Two lifting chains of a forklift mast end at the fixed mast, and this part holds them there. Each pulls straight up with 6.5 kN through an M12 threaded anchor, whose nuts need access from above and below, on lines 53.6 mm behind the rear face of a steel crossbar and 136 mm either side of its middle; the crossbar is 102 mm high and at least 500 long, and a control box leaves 115 mm of depth behind it. One per truck makes 120 a year, and a failure would drop the load.

I use a single flat shelf for both chains, welded by its long edge to the crossbar's rear face. Two separate lugs would each need locating, and the distance between the chains would depend on the welder. Here the drilling sets it.

The plate is 19 mm S355. Each chain pulls 53.6 mm from the weld, a moment of 6.5 kN x 53.6 mm = 348 N·m. If that spreads at 45°, it reaches 107 mm of the root, and the bending stress is about 54 MPa. That leaves a wide margin for jerks, which I want in a part that holds up the load.

The root is 400 mm long, so there are 64 mm of plate beyond each chain line, and it tapers to 360 mm at the back. Behind the holes 18 mm remain. The 13.5 mm holes let the anchors settle in line with their chains. At this thickness plasma cutting is enough, followed by drilling.

The part in FreeCAD (millimetres):

```python
"""Anchor plate, its underside on z = 0. The crossbar's rear face is at x = WALL_X (-239.4) and its middle at y = 0; the plate runs back from there toward -x."""

import FreeCAD as App
import Part
from FreeCAD import Vector

T19 = 19.05
CLEAR = {3: 3.4, 4: 4.5, 5: 5.5, 6: 6.6, 8: 9.0, 10: 11.0, 12: 13.5}
SIDES = (-1, 1)
MAST_X = -160
RAIL_W = 101.6
RAIL_BACK = MAST_X - RAIL_W / 2
BLOCK_T = 28.575
WALL_X = RAIL_BACK - BLOCK_T
PULLEY_X = -243
CHAIN_Y = 136
CHAIN_R = 50

corners = [(WALL_X, -200), (-318, -180), (-318, 180), (WALL_X, 200)]
t = T19

outline = Part.makePolygon([Vector(x, y, 0) for x, y in corners + corners[:1]])
plate = Part.Face(outline).extrude(Vector(0, 0, t))

# the two upright edges at the back
back = [e for e in plate.Edges
        if abs(e.CenterOfMass.x + 318) < 0.01 and abs(e.CenterOfMass.z - t / 2) < 0.01]
plate = plate.makeFillet(12, back)

holes = [Part.makeCylinder(CLEAR[12] / 2, t + 2, Vector(PULLEY_X - CHAIN_R, s * CHAIN_Y, -1))
         for s in SIDES]

result = plate.cut(holes)
Part.show(result)
```
